A camera looks down on a desktop robot's work area from a boom. This post holds the boom. Heights are from the top of the ground plate.

- Foot: three corner brackets, on the left, right and front faces, each with an M5 screw 18 mm up.
- Boom: 20 × 20 mm, butts against the front face with its top at 391 mm. A bracket below it has its M5 screw at 353 mm.
- The camera hangs 148 mm in front of the post's axis and weighs about 0.15 kg.
- A pupil may knock the camera with 5 N; it should shift by 1 mm at most.
- Teachers fit the post with a hex key and may want to move the boom.
- Height limit 440 mm. 2,000 a year.

Screws are needed on three sides, and a teacher may change the boom's height. Slotted aluminium profile would give that with a saw cut and no drilled holes: an M5 slot nut holds anywhere along its 6 mm slots. But a sideways knock acts 148 mm off the post's axis and would twist the open section, by an estimated 3 mm at the camera. That misses the 1 mm limit by about 2 mm.

The post is therefore a solid 20 × 20 mm aluminium bar with M5 holes tapped 6 mm deep: 18 mm up on the three faces, and on the front face at 353 mm and at three 20 mm steps below, for a lower boom. M5 × 8 screws reach 5 mm into them through the 3 mm brackets, with no slot nuts. The price is eight drilled holes, a boom that moves only in steps, and 0.42 kg where the profile would weigh 0.17 kg.

The 20 × 20 section matches the boom and the brackets. Its second moment is 20⁴ / 12 = 13,333 mm⁴, so with the foot held still, 5 N at the boom's height bends it 5 × 391³ / (3 × 69,000 × 13,333) = 0.11 mm. A plain 10 mm rod would bend 2.9 mm. A sideways knock also twists the bar, by 5 × 148² × 391 / (26,000 × 22,500) = 0.07 mm at the camera. The post thus lets the camera shift by 0.11 + 0.07 = 0.18 mm, against the limit of 1 mm.

The length is 395 mm, 4 mm above the boom's top. The boom's whole end face therefore bears on the post. A 4.2 mm hole, 8 mm deep, in the top end takes the 6 mm peg of an end cap.

The part in FreeCAD (millimetres):

```python
"""Upright."""

import FreeCAD as App
import Part
from FreeCAD import Vector

SIDE = 20  # solid square bar
UPRIGHT = 395
HOLE = 4.2  # tapping drill for M5; the end cap's peg fits it too
TAPPED_DEEP, CAP_DEEP = 7.5, 8  # drilled depths; the M5 thread is 6 deep
RIGHT, LEFT, FRONT = 0, 180, 270  # the way each face looks
FOOT_HOLES = [(18, face) for face in (RIGHT, LEFT, FRONT)]
BOOM_HOLES = [(353 - 20 * k, FRONT) for k in range(4)]  # the lower three are for a lower boom


length = UPRIGHT

bar = Part.makeBox(SIDE, SIDE, length, Vector(-SIDE / 2, -SIDE / 2, 0))

holes = []
for z, face in FOOT_HOLES + BOOM_HOLES:
    outward = App.Rotation(Vector(0, 0, 1), face).multVec(Vector(1, 0, 0))
    start = Vector(0, 0, z) + outward * (SIDE / 2)
    holes.append(Part.makeCylinder(HOLE / 2, TAPPED_DEEP, start, outward * -1))  # M5
holes.append(Part.makeCylinder(HOLE / 2, CAP_DEEP, Vector(0, 0, length), Vector(0, 0, -1)))  # for the end cap

result = bar.cut(holes)
Part.show(result)
```
